- Takes the tether's pull on a small ROV: 500 N, upward or sideways, at x 71, z 78.
- Datum: hull axis; x aft, z up, y = 0 in the middle.
- A snap hook of 4 mm wire passes through it at that point and must swing freely.
- Two metal frames carry it, at x 100 to 110 and 130 to 140. Each has a seat 10.8 mm wide with its floor at z 61.6, and an M4 thread from above, at x 105 and 135.
- Between frames and fin lies a plastic cover, top at z 65.5, with openings of 10.4 x 10.8 over the seats. It must carry none of the pull.
- Under the fin the hull is round ahead of x 80: radius 63.7 at x 40, 64.5 at x 70. From x 80 aft it is flat, at z 65.5.
- Height limit: z 110. Length limit: x 30 to 150.
- Sea water, knocks. 200 a year.

The pull acts 34 mm ahead of the front thread. Upward, that screw carries 500 x 64 / 30 = 1,070 N. Sideways, the fin bends with 17,000 N mm at the front screw, where its access bore leaves about 250 mm³ of section modulus: near 70 MPa, well within 6061-T6.

A 10 mm plate gives that stiffness and leaves 1.25 mm beside the 7.5 mm bores that take the M4 heads and their key. The outline is laser cut, the upper edges are rounded by milling, and paint protects it, except in the eye: there the hook's stainless wire rubs it through, and sea water attacks the bare aluminium. So the eye is rinsed after each dive, and repainted when metal shows.

Two feet, 9.4 mm long, stand on the seats' floors. The rest clears cover and hull by about 0.3 mm, so neither is pressed.

The eye is a slot of 14 x 7 mm at 45 degrees, wide enough for the hook's wire to swing, with about 7 mm of metal to the nearest edge.

Under the sideways pull the front screw has the least in reserve, an estimated 1.2 to 1.5, so the first fin is pull-tested.

CAD program (CadQuery, mm):

```python
"""Dorsal fin. Own x aft, own y up, own z across."""

import cadquery as cq

BAND_WALL = 2.4
BAND_FROM = 100
BAND_TO = 140
DECK = 65.5  # the cover's top
FIN_SIDE = [(46.5, 69), (43, 68.5), (41, 64), (76, 64.9), (78, DECK + 0.3), (BAND_TO, DECK + 0.3), (144, DECK + 0.4), (139, 74), (64, 97.5)]  # x, z; it stands on its feet, clear of cover and hull
FIN_T, FIN_PEAK_R, FIN_KNEE_R, FIN_TOE_R, FIN_EDGE, FIN_GRIP, FIN_HEAD_D = 10, 10, 6, 3, 2, 2, 7.5
FIN_FOOT_L = 9.4
FIN_SEAT = 1.5
EYE, EYE_SIZE, EYE_SLANT = (71, 78), (14, 7), -45
SADDLE_T = 10
SADDLE_X = (BAND_FROM, BAND_TO - SADDLE_T)
SADDLE_TOP = DECK - BAND_WALL
THREADS = {2: (0.4, 2.4), 2.5: (0.45, 2.9), 3: (0.5, 3.4), 4: (0.7, 4.5), 10: (1, 10.2)}  # pitch, clearance hole

FIN_SCREWS = [x + SADDLE_T / 2 for x in SADDLE_X]


def corner(point):
    """The upright edge at a corner of the fin's side."""
    return cq.selectors.NearestToPointSelector((*point, 0))


side = cq.Workplane("XY", origin=(0, 0, -FIN_T / 2))
feet = (
    side.pushPoints([(x, SADDLE_TOP - FIN_SEAT + 5 / 2) for x in FIN_SCREWS])
    .rect(FIN_FOOT_L, 5)
    .extrude(FIN_T)
)
eye = side.pushPoints([EYE]).slot2D(*EYE_SIZE, EYE_SLANT).extrude(FIN_T)

fin = (
    cq.Workplane("XY", origin=(0, 0, -FIN_T / 2))
    .polyline(FIN_SIDE)
    .close()
    .extrude(FIN_T)
    .edges(corner(FIN_SIDE[-1]))
    .fillet(FIN_PEAK_R)
    .edges(corner(FIN_SIDE[-2]))
    .fillet(FIN_KNEE_R)
    .edges(corner(FIN_SIDE[0]) + corner(FIN_SIDE[1]))
    .fillet(FIN_TOE_R)
    .union(feet)
    .cut(eye)
)
fin = (
    fin.faces("|Z")
    .edges()
    .filter(lambda e: e.Center().y > DECK + 0.5)
    .fillet(FIN_EDGE)
)

# Where the screws' heads bear
heads = cq.Workplane("XZ", origin=(0, DECK + FIN_GRIP, 0)).pushPoints([(x, 0) for x in FIN_SCREWS])
fin = fin.cut(heads.circle(THREADS[4][1] / 2).extrude(FIN_GRIP + BAND_WALL + FIN_SEAT))
fin = fin.cut(heads.circle(FIN_HEAD_D / 2).extrude(-30))

result = fin
```
